Nine cables and hoses, 5 to 14 mm thick, leave an energy chain beside a gantry's track and must cross over the track's bellows to the bridge. Design their support. It rides with the bridge.

Datum: the beam's top, the rail's axis (inward negative), and the front face of the upright plate that closes the bellows.
- The bellows begin behind this 6 mm plate. Plate and bellows reach 130 mm above the beam and from -226 to 122 mm across.
- Four M4 screws, 116 mm above the beam at -212, -106, 0 and 106 mm, go through the plate into the bellows' frame. They are 10 mm long, and the frame is 4 mm thick. The plate's front face is free from 88 mm upward.
- The lines run straight across, 48 to 157 mm behind the datum face, with the thickest one's underside 161 mm above the beam. The front two turn up to a motor 113 mm inward of the rail's axis; the other seven cross the whole width.
- They weigh under 2 kg here and must not shift when the bridge brakes.
- 20 a year, in a dusty hall.

A single fold in 2 mm DC01 gives a shelf and the flange that holds it. The flange hangs down the front face of the closing plate and uses the four M4 screw holes that are already there, so the plate needs no new holes. The screws must be 12 mm long instead of 10, to make up for the sheet and still fill the frame's thread.

The shelf's top is at 161 mm, where the lines leave the chain, so they cross level. Its underside clears the bellows by 29 mm. It is as wide as the bellows, 348 mm, and reaches back 176 mm, past the last line.

Three pairs of slots, 10 × 4 mm, sit at 40 and 165 mm, just outside the band of lines. A cable tie through each pair holds the band down at three places; the inner one holds the seven lines that go on.

Two kilograms at 100 mm and the shelf's own 0.95 kg at 90 mm make 2.8 N m, or about 12 MPa in the sheet. Laser cutting and one bend need no tooling.

CAD program (FreeCAD, mm):

```python
"""Cable shelf. Carries the lines from the track chain across the bellows behind the right saddle."""

import math
import FreeCAD as App
import Part
from FreeCAD import Vector

BACK = Vector(0, 1, 0)


def row(count, pitch, middle=0):
    return tuple(middle + pitch * (k - (count - 1) / 2) for k in range(count))


def grid(xs, ys, zs):
    """Every point with one of these x, y and z; each is a number or a tuple."""
    xs, ys, zs = (v if isinstance(v, tuple) else (v,) for v in (xs, ys, zs))
    return [Vector(x, y, z) for x in xs for y in ys for z in zs]


CLEAR = {4: 4.5, 5: 5.5, 6: 6.6, 8: 9, 10: 11, 12: 13.5, 16: 17.5, 20: 22}
COVER_OUT = 122
COVER_IN = -226
COVER_TOP = 130
TRACK_FRAME_HOLES = [*grid(row(4, 106, -53), 0, COVER_TOP - 14), Vector(COVER_IN + 14, 0, -73)]
FRAME_M = 4
CABLE_SHELF_T, CABLE_SHELF_D, CABLE_SHELF_Z, CABLE_SHELF_HOLES = 2, 176, (106, 161), TRACK_FRAME_HOLES[:4]
CABLE_TIES, CABLE_TIE_SLOT = grid(row(3, 140, (COVER_IN + COVER_OUT) / 2), (40, 165), CABLE_SHELF_Z[1]), (6, 4)


def drilled(points, normal, d, depth):
    return [Part.makeCylinder(d / 2, depth, p, -normal) for p in points]


def slotted(points, travel, width, depth):
    """Slots down from these points, along x."""
    a, r = travel / 2, width / 2
    slots = []
    for p in points:
        outline = Part.Wire([
            Part.LineSegment(p + Vector(-a, -r, 0), p + Vector(a, -r, 0)).toShape(),
            Part.Arc(p + Vector(a, -r, 0), p + Vector(a + r, 0, 0), p + Vector(a, r, 0)).toShape(),
            Part.LineSegment(p + Vector(a, r, 0), p + Vector(-a, r, 0)).toShape(),
            Part.Arc(p + Vector(-a, r, 0), p + Vector(-a - r, 0, 0), p + Vector(-a, -r, 0)).toShape(),
        ])
        slots.append(Part.Face(outline).extrude(Vector(0, 0, -depth)))
    return slots


def folded(t, depth, foot, top):
    """The section of the sheet, with a bend of inside radius t and its flange down to the foot."""
    def at(y, z):
        return Vector(COVER_IN, y, z)

    def bend(r):
        c = r * math.sqrt(0.5)
        return Part.Arc(at(t, axis + r), at(t - c, axis + c), at(t - r, axis)).toShape()

    def line(start, end):
        return Part.LineSegment(at(*start), at(*end)).toShape()

    axis = top - 2 * t
    return Part.Face(Part.Wire([
        line((depth, top), (t, top)),
        bend(2 * t),
        line((-t, axis), (-t, foot)),
        line((-t, foot), (0, foot)),
        line((0, foot), (0, axis)),
        bend(t),
        line((t, top - t), (depth, top - t)),
        line((depth, top - t), (depth, top)),
    ]))


# The lines are tied down through its slots, but the ties are not drawn
t, (foot, top) = CABLE_SHELF_T, CABLE_SHELF_Z
shelf = folded(t, CABLE_SHELF_D, foot, top).extrude(Vector(COVER_OUT - COVER_IN, 0, 0))
shelf = shelf.cut(slotted(CABLE_TIES, *CABLE_TIE_SLOT, t))
shelf = shelf.cut(drilled(CABLE_SHELF_HOLES, BACK, CLEAR[FRAME_M], t))

result = shelf
Part.show(result)
```
